- Holds up the front edge of a small robot's circuit board, above an aluminium spine.
- Spine's top face: the datum, with a 3.4 mm hole.
- Board's underside: 8.5 mm above it, with a 3.2 mm hole on the same axis.
- One M3 × 16 screw passes through board, post and spine into a nut below. Its head is 5.5 mm across.
- A hand pressing on the board's front edge puts 11 N down the post.
- Two a year, used indoors.

The gap fixes the length at 8.5 mm and the screw fixes the bore at 3.2 mm. What is left to choose is the material and the outside.

I turn it from 6061 bar, since metal doesn't creep under a tightened screw and the board stays clamped. An outside of 6 mm is a little more than the screw's head, so the clamp passes straight down through the wall. The end faces have about 17 mm², so 11 N presses on them with only 0.7 MPa. Both outer edges get a 0.2 mm chamfer, which takes off the burr. Board, post, spine and nut add up to 14 mm, so the 16 mm screw fills its nut.

CAD program (CadQuery, mm):

```python
"""Front post."""

import cadquery as cq

SHEET = 1.5
ARCH_TOP = 46.5
SPINE_TOP = ARCH_TOP + SHEET
SPACER_L = 10
SPACER_BORE = 3.2
POST_D = 6
BOARD_Z = ARCH_TOP + SPACER_L
POST_L = BOARD_Z - SPINE_TOP
SLEEVE_EDGE = 0.2
outside = POST_D
bore = SPACER_BORE
length = POST_L
edge = SLEEVE_EDGE

result = (
    cq.Workplane("XY")
    .circle(outside / 2)
    .extrude(length)
    .edges("%CIRCLE")
    .chamfer(edge)
    .faces(">Z")
    .workplane()
    .hole(bore)
)
```
